In a tray sealer a hot plate presses film on the tray's flange from above. This part lies under the flange and must give enough to even out the pressure.

It sits in a groove of an aluminium mould, 5 mm wide and 2 mm deep. The groove's outer edge measures 184 x 134 mm with corner radius 17.5; its inner edge, 174 x 124 mm with radius 12.5. The flange must rest 1 mm above the mould's face. The plate presses with 555 N on a band 3.5 mm wide that starts at the groove's outer edge, for 3 to 5 s a tray and 300,000 trays. The plate runs at 150 to 180 °C, with only film and flange between. The part must stay put when trays are lifted out, yet come out for cleaning without tools. 1,500 a year.

Heat and repeated squeezing point to silicone, which keeps its spring at these temperatures. A flat ring suits the job and can be cut from sheet on a steel-rule die. That tool is cheap enough for 1,500 a year, and moulding would add nothing to a plain rectangular section.

Sheet 3 mm thick in the 2 mm groove puts the flange 1 mm above the mould. The ring is 5.4 mm wide, 0.2 mm over the groove on each side. That squeeze holds it without glue, and it can still be pulled out by hand.

It lies under the whole 3.5 mm pressing band, with 1.5 mm more on the inside. 555 N on that band's 2,080 mm² is 0.27 MPa, a light load for silicone. How much it sets over 300,000 trays has to be tested.

CAD program (OpenSCAD, mm):

```openscad
// Gasket.

$fn = 96;

TRAY = [137, 187];
TRAY_R = 19;
GASKET = [-6.5, -1.5];
GASKET_T = 3;
GASKET_GRIP = 0.2;

// The tray's outline, moved outward by gap.
module rim(gap) {
    offset(r = TRAY_R + gap)
        square([TRAY[0] - 2 * TRAY_R, TRAY[1] - 2 * TRAY_R], center = true);
}

module silicone_ring(inner, outer) {
    linear_extrude(height = GASKET_T)
        difference() {
            rim(outer + GASKET_GRIP);
            rim(inner - GASKET_GRIP);
        }
}

silicone_ring(GASKET[0], GASKET[1]);
```
